If a 21 kg jet drone lifts its nose too far on the runway, something cheap must touch before its exhaust pipe does.

- The part fits a shallow recess in the belly, 12.4 wide and 0.5 deep. Measure aft from the skid's front end, 0.2 behind the recess's front edge.
- Two 2.9 mm tapping screws enter the belly from below, at 7 and 21.
- Contact must begin with the drone pitched 10° nose up and its main legs fully extended; at their standing height it comes at about 8.4°. The runway then passes 25 below the belly at 75 aft, and closes on it farther back.
- Load: at worst the whole weight, 206 N up, while sliding on paving.
- It wears, so it must change with a screwdriver.
- Quantity: 30 a year, plus spares.

A wearing part should be cheap and quick to swap, so this is one sintered PA12 piece on two screws, dyed black and left unpainted.

The front 28 mm is a flat foot 4 mm thick, with both screws in it, well ahead of the ground contact. From there the underside slopes down to a heel 25 mm below the belly. The slope lets the skid ride over a joint in the paving.

The heel touches first on its rounded rear corner. Once that has worn to a flat of 7 × 12 mm, the full 206 N over 84 mm² is 2.5 MPa. The body of the skid lies against the belly as far as 70 aft, so the weight goes up in compression, and the screws take the drag. They also take some pull, since the ground pushes 5 mm behind the end of that seat and drags 25 mm below it. With friction of 0.5 that is 206 × 5 + 103 × 25 = 3,600 N mm, or 74 N if the screw at 21 takes it alone. A 13 mm screw has 9 mm of thread in the PA12 belly, which holds several times that. The lower corners are rounded to 4 mm.

The part in FreeCAD (millimetres):

```python
"""Tail skid. Wears in place of the tailpipe. X runs aft from the skid's front end, Z up from the belly's skin."""

import FreeCAD as App
import Part
from FreeCAD import Vector

SKID_L = 80
SKID_W = 12
SKID_H = 25
SKID_T = 4
SKID_SCREWS = (7, 21)


def post(x, y, z0, z1, d):
    return Part.makeCylinder(d / 2, z1 - z0, Vector(x, y, z0))


ramp = SKID_SCREWS[-1] + 7
side = [(0, 0.5), (0, 0.5 - SKID_T), (ramp, 0.5 - SKID_T), (SKID_L - 14, -SKID_H), (SKID_L, -SKID_H), (SKID_L - 10, 0.5)]
points = [Vector(x, -SKID_W / 2, z) for x, z in side]
piece = Part.Face(Part.makePolygon(points + points[:1])).extrude(Vector(0, SKID_W, 0))

# the two lowest edges across the skid
low = [e for e in piece.Edges if abs(e.CenterOfMass.z + SKID_H) < 0.01 and abs(e.CenterOfMass.y) < 0.01]
piece = piece.makeFillet(4, low)

piece = piece.cut([post(x, 0, -SKID_T, 1, 3.2) for x in SKID_SCREWS])

result = piece
Part.show(result)
```
